A toy quadcopter measures its height with an infrared emitter and a receiver that look down through its belly, 15.4 mm apart. Each needs a shield, so that no light passes directly between them inside the body.

- Heights are from the floor under the feet.
- Emitter and receiver have the same shape: a 3.0 mm lens body with its tip at 4.4 mm, and a 3.8 mm flange from 8.6 to 9.6 mm. Two legs run up into the circuit board, whose underside is at 11.6 mm.
- The belly has a round seat for each shield: a bore of 5.25 mm, widening slightly upward, from 4.4 to 7.4 mm, with a flat top 6.9 mm across. On the outer side the belly's side wall cuts this flat short: it rises 3.12 mm from the bore's axis.
- The shield is fitted to the belly from above. The belly then goes up over the lamps, which are already on the board.
- Indoor use; no load but its own weight in a 1 m fall.
- 200,000 a year.

Light could leak at two places, below the lens and above the flange, so the shield is one sleeve that covers both. It starts at 3.3 mm, 1.1 mm below the lens tip, and ends 0.1 mm under the board.

The lower part is just under 5.2 mm in diameter and drops into the seat. A shoulder of 6.1 mm rests on the seat's flat top and sets the height, and cement holds it. Centred in the seat, it clears the belly's side wall by 0.07 mm, so it can't be wider. The upper part keeps that diameter as a hood round the lamp's flange.

Inside, the bore is 3.3 mm for the lens body and 4.1 mm for the flange, 0.15 mm clear a side. The step between them stays 0.3 mm below the flange, so the sleeve never pushes on the lamp's solder joints. The hood's mouth flares, to find the lamp as the belly goes on.

It is moulded in black ABS, which blocks the light and cements well. The mould parts under the shoulder, and a stepped core pin makes the bore.

The model, in CadQuery:

```python
"""Sensor baffle. A black sleeve that shuts a lamp of the height sensor in up to the board, so that the two can't see each other. z = 0 is its lower end, 3.3 mm above the floor."""

import cadquery as cq

BOARD_Z = 11.6
PLAY = 0.1
SENSOR_BOSS = (7.1, 4.4, 7.4)
BAFFLE_D = 5.2
BAFFLE_Z = 3.3
BAFFLE_FLANGE, BAFFLE_HOOD = (6.1, 0.9), 4.1  # the hood rises from the flange to the board
LAMP_D = 3

seat, top = SENSOR_BOSS[2] - BAFFLE_Z, BOARD_Z - PLAY - BAFFLE_Z
r, bore, (flange, thick) = BAFFLE_D / 2, LAMP_D / 2 + 0.15, BAFFLE_FLANGE
baffle = (
    cq.Workplane("XZ")
    .polyline([
        (bore - 0.05, 0), (r - 0.25, 0), (r - 0.07, 0.2), (r - 0.03, seat),
        (flange / 2, seat), (flange / 2 - 0.04, top), (BAFFLE_HOOD / 2 + 0.3, top),
        (BAFFLE_HOOD / 2 + 0.03, top - 0.3), (BAFFLE_HOOD / 2, seat + thick), (bore, seat + thick - 0.4),
    ])
    .close()
    .revolve(360, (0, 0), (0, 1))
)

result = baffle
```
